- Joins two folding blades to a drone's motor.
- Datum: the motor's top face and its axis.
- Motor: four M3 threads on a 26 mm circle, and a central spigot of 15.96 mm diameter, 2.5 mm high.
- Blades: each turns on a bush, 8 mm across and 10 mm long, which a vertical M5 bolt clamps between the hub and its top plate, 36 mm from the axis. Its root is 22 mm across and needs a 10 mm gap, washers included.
- A separate flat plate closes the gap from above and takes the bolts' other ends.
- Each blade folds by at least 90° either way, and must not swing much further.
- Load for each blade at full throttle: about 1.8 kN outwards and 72 N of lift. Drive torque 5.5 N m.
- Mass counts, since it sits on the arm's end.
- 1,600 a year.

The blades' pull sets the ears, and their folding sets the middle. Each ear is 19 mm wide and 3 mm thick. Its bolt hole leaves 41.7 mm², so half of 1.8 kN, with the top plate taking the rest, makes 22 MPa.

Two posts rise 10 mm from the base and hold the top plate at the right gap. They end 24 mm from the axis, 1 mm short of the blade roots. A folding blade's shank meets a post at about 93 to 95°, so the posts are also the stops.

All of this is milled from one piece of 6061, which keeps the two pivots true to the 16 mm centring hole. The M3 screws pass through the posts, so tightening them does not bend the plates.

A 7 mm slot between the posts, upright holes and cross holes take out metal. Under the slot the base is at its weakest: beside the centring hole, two strips of 5 x 3 mm are left, 30 mm² in all, and the same half of the pull makes 30 MPa. That is more than in the ears, but far below the 275 MPa or so at which 6061-T6 yields. The hub is anodised.

The part in build123d (millimetres):

```python
"""Propeller hub."""

import math
from build123d import *

CLEAR = {3: 3.4, 4: 4.5, 5: 5.5}  # clearance holes
PIVOT_R = 36
SHAFT_HEAD_D = 16
PROP_SCREW_R = 13
PROP_PLATE_T = 3
PROP_GAP = 10
PROP_EAR_R = 9.5
POST_FROM, POST_TO, POST_HALF, POST_WINDOW_X, POST_WINDOW_D = 3.5, 24, 13, 18.5, 7
POST_EYE_X, POST_EYE_D = 17, 5  # a hole across each post
BUSH_BORE = 5.1


def polar(r, angle, z=0):
    return Vector(r * math.cos(math.radians(angle)), r * math.sin(math.radians(angle)), z)


def inside_corners(builder):
    """The re-entrant corners of the sketch being built, which an end mill leaves round."""
    face = builder.faces()[0]
    filled = lambda v: sum(face.is_inside(Vector(v) + polar(0.05, 10 * k + 3)) for k in range(36))
    return [v for v in face.vertices() if filled(v) > 18 + 1]


def bore(d, start, way, depth):
    """A plain round hole from start along way."""
    return Solid.make_cylinder(d / 2, depth, Plane(start, z_dir=way))


def on_circle(r, count=4, start=45):
    return [tuple(polar(r, start + 360 * k / count))[:2] for k in range(count)]


with BuildPart() as hub:
    with BuildSketch() as plate:
        SlotCenterToCenter(2 * PIVOT_R, 2 * PROP_EAR_R)
        RectangleRounded(2 * POST_TO, 2 * POST_HALF, 1)
        fillet(inside_corners(plate), 2.1)
    extrude(amount=PROP_PLATE_T)
    with BuildSketch(Plane.XY.offset(PROP_PLATE_T)):
        RectangleRounded(2 * POST_TO, 2 * POST_HALF, 1)
        Rectangle(2 * POST_FROM, 40, mode=Mode.SUBTRACT)
    extrude(amount=PROP_GAP)
    Hole(SHAFT_HEAD_D / 2)
    with GridLocations(2 * POST_WINDOW_X, 0, 2, 1):
        Hole(POST_WINDOW_D / 2)
    with GridLocations(2 * PIVOT_R, 0, 2, 1):
        Hole(BUSH_BORE / 2)
    with Locations(*on_circle(PROP_SCREW_R)):
        Hole(CLEAR[3] / 2)
    for x in (-POST_EYE_X, POST_EYE_X):
        add(bore(POST_EYE_D, (x, -POST_HALF, PROP_PLATE_T + PROP_GAP / 2), (0, 1, 0), 2 * POST_HALF), mode=Mode.SUBTRACT)

result = hub.part
```
